At the lower end of each leg of an ankle exerciser, this part joins the actuator's rod to a universal joint and carries up to 610 N. Take the cross pin's axis as zero, with the rod's axis upright through it. The 20 mm rod ends at 26.5 mm and is held by a 6 x 35 mm pin at 32 mm, parallel to the cross pin; the actuator's cap comes down to 38 mm. The cross pin is 12 mm thick and 36 mm long, and turns in this part. A block 27.7 mm wide sits on it, with the other yoke's tines, 17 mm wide, reaching 14 mm above and below the axis. The joint must fold 36° toward the foot. A screw on top of the tines is tightened along the rod's axis before the rod goes in. Sixty a year, exposed to splashes.

The fork is 28 mm wide, 0.15 mm clear of the block on each side. In a 39 mm turned blank that leaves ears 5.5 mm thick at the middle. The cross pin engages each over about 3.6 mm, so 305 N gives 305 / (12 × 3.6) = 7 MPa. Aluminium is enough, and hard anodising protects the 12.08 mm holes in which the pin turns.

Folding decides the inside. A second milling cut, tilted by 36°, bevels the fork's roof and leaves 0.5 mm over the other yoke's tines.

The rod's socket is 20.1 mm wide and 11 mm deep, with a chamfered mouth. A 16 mm hole through its floor lets the hex key reach the screw below; the rim that remains supports the rod's end. The top, at 37.5 mm, stays 0.5 mm short of the cap. The ears are rounded to 10.5 mm.

The model, in build123d:

```python
"""Rod yoke."""

from functools import cache
from build123d import *

YOKE_D, YOKE_TOP, YOKE_SHOULDER, EAR_R, EAR_ROOT = 39, 37.5, 25, 10.5, 14.5
YOKE_GAP, YOKE_ROOF, FORK_R = 28, 25, 5
CLOSING = 36  # the fork's roof is bevelled by this angle, so that the joint can fold as far toward the foot
ROD_SEAT_Z = 26.5
ROD_SEAT_D = 20.1
ROD_PIN_Z = 32
ROD_PIN_D = 6
KEY_HOLE = 16  # through the socket's floor, to the screw on top of the tines
TINE_FLAT = 14
BEVEL = TINE_FLAT + 0.5
EAR_HOLE = 12.08
UP, DOWN = (Align.CENTER, Align.CENTER, Align.MIN), (Align.CENTER, Align.CENTER, Align.MAX)


def disc(d, z0, z1, at=((0, 0),), mode=Mode.ADD):
    """Upright cylinders from z0 to z1."""
    with Locations(*[(x, y, min(z0, z1)) for x, y in at]):
        Cylinder(d / 2, abs(z1 - z0), align=UP, mode=mode)


def bore(d, z0, z1, at=((0, 0),)):
    disc(d, z0, z1, at, Mode.SUBTRACT)


def lead_in(d, z, way, size=0.4, at=((0, 0),)):
    """Chamfer at the mouth of an upright bore that opens up (1) or down (-1)."""
    with Locations(*[Pos(x, y, z) * Rot(0 if way > 0 else 180, 0, 0) for x, y in at]):
        Cone(d / 2, d / 2 + size, size, align=DOWN, mode=Mode.SUBTRACT)


def cross_hole(d, z, length=60):
    with Locations(Pos(0, 0, z) * Rot(90, 0, 0)):
        Cylinder(d / 2, length, mode=Mode.SUBTRACT)


@cache
def rod_yoke_side():
    """Seen along the cross pin."""
    r = YOKE_D / 2 + 1
    with BuildSketch() as side:
        with BuildLine():
            Polyline((EAR_R, 0), (EAR_R, EAR_ROOT), (r, YOKE_SHOULDER + 1), (r, YOKE_TOP + 1), (-r, YOKE_TOP + 1), (-r, YOKE_SHOULDER + 1), (-EAR_R, EAR_ROOT), (-EAR_R, 0))
            ThreePointArc((-EAR_R, 0), (0, -EAR_R), (EAR_R, 0))
        make_face()
        fillet([v for v in side.vertices() if abs(v.Y - EAR_ROOT) < 1e-6], 7)
    return side.sketch


with BuildSketch(Plane.YZ) as fork:
    RectangleRounded(YOKE_GAP, 2 * YOKE_ROOF, FORK_R)
with BuildSketch(Plane.YZ.rotated((0, CLOSING, 0))) as bevel:
    RectangleRounded(YOKE_GAP, 2 * BEVEL, FORK_R)
with BuildPart() as yoke:
    disc(YOKE_D, -EAR_R - 1, YOKE_TOP)
    chamfer(yoke.edges().group_by(Axis.Z)[-1], 0.5)
    extrude(Plane.XZ * rod_yoke_side(), amount=YOKE_D, both=True, mode=Mode.INTERSECT)
    for cut in (fork, bevel):
        extrude(cut.sketch, amount=YOKE_D, both=True, mode=Mode.SUBTRACT)
    bore(ROD_SEAT_D, ROD_SEAT_Z, YOKE_TOP)
    lead_in(ROD_SEAT_D, YOKE_TOP, 1, 0.5)
    bore(KEY_HOLE, 0, ROD_SEAT_Z)
    cross_hole(ROD_PIN_D, ROD_PIN_Z)
    cross_hole(EAR_HOLE, 0)

result = yoke.part
```
